This is the floor of a label applicator's arm. Positions are (x, y) in mm from the printer plate's face and front edge.

- It hangs under a beam at x = 25 to 65, y = 80 to 940: M4 at x = 45, y = 110, 320, 560, 900.
- An air cylinder stands on it: M6 at x = 122 and 158, y = 133 and 658. It pushes 150 N along y, 39 mm above the floor.
- A support foot below: M4 at (101, 232) and (186, 232). Two props bear on the underside at (207, 189) and (207, 402).
- While the arm is being bolted on, the floor's inner edge rests on two 6 mm pins: x = 25 to 33, at y = 110 and 466.
- Cable chain end: M3 at (195, 149) and (195, 161). Hose throttle: M3 at (183, 572) and (183, 590).
- Hoses rise at (192, 312) through a grommet for a 32 mm hole.
- The arm cover's inner face is at x = 223.5, with M3 screws 8 mm above the floor at y = 140, 385, 640, 895.
- Two rubber stops meet its front edge at x = 98 and 150.
- 60 a year.

The cylinder's push acts 39 mm above the floor, but its feet are 525 mm apart, so it loads them by only 150 x 39 / 525 = 11 N. A plain sheet is enough, with no frame under it.

I laser-cut it from 3 mm S235 and powder-coat it. It is 860 mm long, as long as the beam, and starts at x = 25 under the beam's inner edge.

One fold does two jobs. The outer edge turns up into a lip that ends 16 mm above the floor. It stiffens the side that the beam doesn't hold, and its outer face meets the cover at x = 223.5. The cover's screws go into M3 threads in the lip, six turns in 3 mm of steel. Their 2.5 mm core holes end only 3.75 mm from the bend, where folding would pull them oval, so they aren't laser-cut but drilled and tapped after the fold.

The throttle's holes are tapped too. Beam, foot, cylinder and chain have their threads in the neighbour, so those holes are clearance holes.

The part in FreeCAD (millimetres):

```python
"""Arm bed. Its upper face is z = 0."""

import math
import FreeCAD as App
import Part
from FreeCAD import Vector

X, Y, Z = Vector(1, 0, 0), Vector(0, 1, 0), Vector(0, 0, 1)


def polar(radius, angle, centre=(0, 0)):
    return centre[0] + radius * math.cos(math.radians(angle)), centre[1] + radius * math.sin(math.radians(angle))


PIPE = 9.73  # G1/8, ISO 228
CLEAR = {3: 3.4, 4: 4.5, 5: 5.5, 6: 6.6, 8: 9, 10: 11, 12: 13.5}
ELBOWS = {5: (4, 8, 13), PIPE: (6, 13, 14)}
AXIS_X = 140
POST_T = 25
BEAM_W = 40
BEAM_Y = (80, 940)
BED_Z, BED_T, BED_LIP, BED_BOLTS, BED_WAY, BED_WAY_D = 1370, 3, 16, (110, 320, 560, 900), (192, 312), 32
FOOT_TOP_BOLTS = [(101, 232), (186, 232)]
HOOD_X = (23.5, 225)
HOOD_T = 1.5
THROTTLE_YS = (140, 581)
HOOD_BOLTS = (140, 385, 640, 895)
HOOD_BOLT_Z = (1378, 1441)
HEAD_Y = 120
CYL_W = 78
CYL_SEAT = 8
CYL_FEET = (-18, 18)
HEAD_FOOT_AT = 13
CAP_FOOT_AT = 17
BUFFER_T = 4
STAGES = [(45, 40, 42, 38, 35, 525, 39, 30), (30, 25, 27, 23, 20, 488, 12, 12)]
CAP_Y = HEAD_Y + STAGES[0][5] + BUFFER_T - CYL_SEAT
HOSE_X = AXIS_X + CYL_W / 2 + ELBOWS[PIPE][2]
THROTTLE_BOLTS = [(-10, -9), (-10, 9)]
CHAIN_X = 195
CHAIN_PITCH = 20
CHAIN_LINKS = (10, 6, 33)
CHAIN_END_Y = -285
CHAIN_BEND_Y = CHAIN_END_Y - CHAIN_LINKS[0] * CHAIN_PITCH
CHAIN_FIXED_Y = CHAIN_BEND_Y + CHAIN_LINKS[2] * CHAIN_PITCH
CHAIN_BOLTS = (14, 26)


def folded(start, edge, lip, thickness, radius, y):
    """The section, across y, of a sheet with its upper face at z = 0, bent up at edge to the height lip."""
    outer = radius + thickness
    centre = (edge - outer, radius)

    def at(x, z):
        return Vector(x, y, z)

    a, b = at(start, -thickness), at(centre[0], -thickness)
    c, d = at(edge, radius), at(edge, lip)
    e, f = at(edge - thickness, lip), at(edge - thickness, radius)
    g, h = at(centre[0], 0), at(start, 0)
    return Part.Face(Part.Wire([
        Part.LineSegment(a, b).toShape(),
        Part.Arc(b, at(*polar(outer, -45, centre)), c).toShape(),
        Part.LineSegment(c, d).toShape(),
        Part.LineSegment(d, e).toShape(),
        Part.LineSegment(e, f).toShape(),
        Part.Arc(f, at(*polar(radius, -45, centre)), g).toShape(),
        Part.LineSegment(g, h).toShape(),
        Part.LineSegment(h, a).toShape(),
    ]))


def drill(d, points, way, depth):
    return [Part.makeCylinder(d / 2, depth, Vector(*p), way) for p in points]


def level(points, z=0):
    return [(*p, z) for p in points]


def shifted(points, by):
    return [(p[0] + by[0], p[1] + by[1], *p[2:]) for p in points]


BEAM_X = POST_T + BEAM_W / 2
CYL_BOLTS = [(AXIS_X + x, y) for x in CYL_FEET for y in (HEAD_Y + HEAD_FOOT_AT, CAP_Y + CAP_FOOT_AT)]

edge = HOOD_X[1] - HOOD_T
bed = folded(POST_T, edge, BED_LIP, BED_T, BED_T, BEAM_Y[0]).extrude(Y * (BEAM_Y[1] - BEAM_Y[0]))

holes = drill(CLEAR[4], level([(BEAM_X, y) for y in BED_BOLTS] + FOOT_TOP_BOLTS), -Z, BED_T)
holes += drill(CLEAR[6], level(CYL_BOLTS), -Z, BED_T)
holes += drill(BED_WAY_D, level([BED_WAY]), -Z, BED_T)  # for the hoses
holes += drill(CLEAR[3], [(CHAIN_X, CHAIN_FIXED_Y - y, 0) for y in CHAIN_BOLTS], -Z, BED_T)
holes += drill(3, level(shifted(THROTTLE_BOLTS, (HOSE_X, THROTTLE_YS[1]))), -Z, BED_T)
holes += drill(3, [(edge, y, HOOD_BOLT_Z[0] - BED_Z) for y in HOOD_BOLTS], -X, BED_T)

result = bed.cut(holes)
Part.show(result)
```
